- Holds the round viewing pane in the door of a vacuum chamber, from the outside.
- Datum: the door's flat outer face and the window's axis.
- The pane's seat is a bore of 80.5, 7.6 deep, with a 0.5 chamfer at its mouth. In it lie the pane, 80 x 6, and on that a silicone cushion 80 outside, 66 inside and 2 thick.
- The door has six M4 threads on a 93 mm circle, 9.2 deep.
- The operator looks through a 64 mm opening, often at a slant. It must stay clear, and the cushion should be hidden.
- Load: under vacuum the air presses the pane inward, away from this part. At room pressure it must keep the cushion, and an O-ring behind the pane, squeezed.
- Hands and cleaning cloths pass over it; isopropanol.
- Yearly need: 200.

Pane and cushion stack to 8.0 in a seat 7.6 deep. A flat ring screwed down on the door's face therefore squeezes the cushion by 0.4, or 20%, and the metal contact sets that squeeze however hard the screws are turned. Glass never touches metal on this side.

The ring is turned from 6061 tube. Air pressure doesn't load it, so 4 mm is enough: the M4 countersinks go 2.25 deep and leave 1.75 under the heads. The heads lie flush, and a cloth doesn't catch on them. 

The inside is 64, equal to the opening, so the cushion must stay outside 64 when the screws are tight. Silicone keeps its volume: squeezed from 2 to 1.6 in a bore of 80.5, a cushion with an inside of 66 swells inward to 62.7, and shows by about 0.7 all round. The cushion's designer is therefore asked for an inside of 70; squeezed, that comes to about 68, 2 behind the ring's edge, and stays hidden up to about 50° off the axis. The ring's front inside corner is cut back 2 x 2, because a square edge 4 high would hide more of the view at a slant. The outside is 106, which leaves 2 mm beyond the 9 mm countersinks; its edge has a 1 mm chamfer.

The model, in CadQuery:

```python
"""Window ring."""

import cadquery as cq

WINDOW_D = 64
RING_D = 106
RING_T = 4
RING_PCD = 93
CLEAR = {3: 3.4, 4: 4.5, 5: 5.5, 6: 6.6}
COUNTERSINK = {4: 9}

inner, outer = WINDOW_D / 2, RING_D / 2
result = (
    cq.Workplane("XZ")
    .polyline([(inner, 0), (outer, 0), (outer, RING_T - 1), (outer - 1, RING_T), (inner + 2, RING_T), (inner, RING_T - 2)])
    .close()
    .revolve(360, (0, 0), (0, 1))
    .faces(">Z")
    .workplane(origin=(0, 0, RING_T))
    .polarArray(RING_PCD / 2, 0, 360, 6)
    .cskHole(CLEAR[4], COUNTERSINK[4], 90)
)
```
